- Closes the cylinder of a 3.49 cc glow engine and holds its plug.
- Datum: top face of the 0.3 mm soft shim on the liner flange, which is 23.6 mm across. The shim's bore is 16.4 mm and the liner's 16.29 mm.
- The flat piston crown stops 2.45 mm below the datum.
- Compression ratio about 10, so roughly 0.39 cc is left at top centre, including 0.02 cc inside the plug.
- Plug: M8 x 0.75, 70 degree conical seat.
- Four M3 screws at 13.5 mm radius pass through. The cooling head presses down from above and has a 13.5 mm centre hole. A recess in its underside, 33.1 mm across and 4.8 mm deep, fits over the button.
- Gas force 1.3 kN; about 150 °C.

The chamber must seal at the shim and at the plug, and pass its heat upward, so I turn it in one piece from 6061-T6 aluminium.

A 16.26 mm spigot, 2 mm long, reaches 1.7 mm into the liner and centres the button with 0.03 mm of play. It ends 0.45 mm above the piston. The 11.4 mm bowl leaves a squish band 2.4 mm wide, about half the bore's area, which drives the charge toward the plug. The bowl is 3.4 mm deep with R3.3 corners, and that depth sets the ratio of 10.

The flange is 33 mm across and 3 mm thick. It covers the shim, takes the screws in 3.3 mm holes and gives the cooling head a broad contact face.

Above it a 13 mm boss carries the plug thread. The 70 degree cone lies below the thread, so the plug seals next to the chamber without a washer.

CAD program (OpenSCAD, mm):

```openscad
// Head button, upright, from the spigot's lower face at z = 0; the shim's top face, the datum, is at z = 2.

$fn = 96;
eps = 0.01;

SPIGOT_H = 2;
BUTTON_D = 33;
BUTTON_H = 5;
BUTTON_BOSS = 13;
BUTTON = [[16.26, 0], [16.26, SPIGOT_H], [BUTTON_D, SPIGOT_H], [BUTTON_D, BUTTON_H], [BUTTON_BOSS, BUTTON_H], [BUTTON_BOSS, 12.2]];
BOWL_D = 11.4;  // compression ratio 10
BOWL_H = 3.4;
BOWL_R = 3.3;
PLUG_SEAT = [[4.6, 3.4 - eps], [4.6, 3.4], [7.25, 5.3], [7.25, 12.2]];  // 70 degree cone of the M8 x 0.75 glow plug
PLUG_THREAD = [8, 0.75, 12.2, 7.4];
HEAD_SCREW_AT = 13.5;
HEAD_SCREW_HOLE = 3.3;

thread_d = PLUG_THREAD[0];
thread_top = PLUG_THREAD[2];
thread_end = PLUG_THREAD[3];

// All that lies between the rows and the Z axis.
module turned(rows) {
    rotate_extrude()
        polygon(concat(
            [[0, rows[0][1]]],
            [for (row = rows) [row[0] / 2, row[1]]],
            [[0, rows[len(rows) - 1][1]]]
        ));
}

module bowl() {
    steps = $fn / 4;
    rotate_extrude()
        polygon(concat(
            [[0, -eps], [BOWL_D / 2, -eps]],
            [for (i = [0:steps])
                [BOWL_D / 2 - BOWL_R + BOWL_R * cos(90 * i / steps),
                 BOWL_H - BOWL_R + BOWL_R * sin(90 * i / steps)]],
            [[0, BOWL_H]]
        ));
}

difference() {
    turned(BUTTON);
    bowl();
    turned(PLUG_SEAT);
    translate([0, 0, thread_end])
        cylinder(d = thread_d, h = thread_top - thread_end + eps);
    for (angle = [45:90:315])
        rotate(angle)
            translate([HEAD_SCREW_AT, 0, -eps])
                cylinder(d = HEAD_SCREW_HOLE, h = thread_top + 2 * eps);
}
```
